Design a right-handed propeller for a ducted thruster: 46 N at 2600 rpm and 0.45 N m, and as good astern as ahead. If weed jams it, the drive slips at 1.5 N m.

It goes on a turning hub. Datum is the hub's front face.
- The hub is 44 mm across for 22.5 mm back from there, then a 48 mm flange begins.
- A boss 18 mm across stands out in front.
- Two M3 threads sit on a 28 mm circle in the face.
- Duct bore: 102 mm. Guard ribs begin 3.5 mm ahead, fixed vanes 31.5 mm behind. The ribs stand round a hollow cap, 44 mm wide inside and open toward the hub, which leaves room for the boss and for screw heads.

Expect sand, rope and stones. Once the duct is open, the user must be able to change it with one key. 450 a year; a left-handed one is made in the same number.

Two hands at 450 each would need two moulds with twisted parting lines. Printing in PA12 powder needs none, and the nylon gives when a stone comes through.

A sleeve, 48 mm outside and 44.3 mm inside, slips over the hub. Its 2.5 mm front wall takes two M3 screws and ends 1 mm short of the guard ribs.

Two blades of 85 mm pitch stand on it. Their sections are ellipses, alike at both edges, so they thrust the same both ways. The chord is about 25 mm at the sleeve, 28 mm a little further out and 16 mm at the tip; the thickness falls from about 4.2 to 1.6 mm. The tips clear the duct by over 1 mm.

Each blade carries 23 N at about 38 mm radius. At the sleeve that bends a section of about 25 x 4.2 mm by 23 × 14 = 320 N mm, or some 7 MPa. That is low for nylon and leaves room for knocks.

The model, in CadQuery:

```python
"""Right-hand propeller. Two blades on a sleeve; hand 1 is right-handed. Their sections are ellipses, which thrust alike both ways.
z runs forward along the axis; the hub's front face is at z = -13.5"""

import math
import cadquery as cq

CLEAR = {2.5: 2.9, 3: 3.4, 4: 4.5, 5: 5.5, 6: 6.6}  # ISO 273 medium
PROP_BOLT_R = 14
BLADE = [(21, 24, 4.5), (31, 28, 3.4), (41, 26, 2.5), (49.3, 16, 1.6)]  # radius, chord, thickness
BLADE_PITCH, BLADE_Z = 85, -25


def turn(points):
    """Revolves (radius, z) points about z."""
    return cq.Workplane("XZ").polyline(points).close().revolve(360, (0, 0, 0), (0, 1, 0))


hand = 1

sections = [
    cq.Workplane("YZ", origin=(r, 0, BLADE_Z))
    .ellipse(chord / 2, thick / 2, rotation_angle=hand * math.degrees(math.atan(BLADE_PITCH / (2 * math.pi * r))))
    .val()
    for r, chord, thick in BLADE
]
blade = cq.Workplane(obj=cq.Solid.makeLoft(sections))

propeller = (
    turn([(9.3, -11), (23, -11), (24, -12), (24, -35.8), (9.3, -35.8)])
    .union(blade)
    .union(blade.rotate((0, 0, 0), (0, 0, 1), 180))
    .cut(turn([(0, -13.5), (22.15, -13.5), (22.15, -35.3), (22.6, -35.8), (0, -35.8)]))
    .copyWorkplane(cq.Workplane("XY", origin=(0, 0, -11)))
    .pushPoints([(0, PROP_BOLT_R), (0, -PROP_BOLT_R)])
    .hole(CLEAR[3], 2.5)
)

result = propeller
```
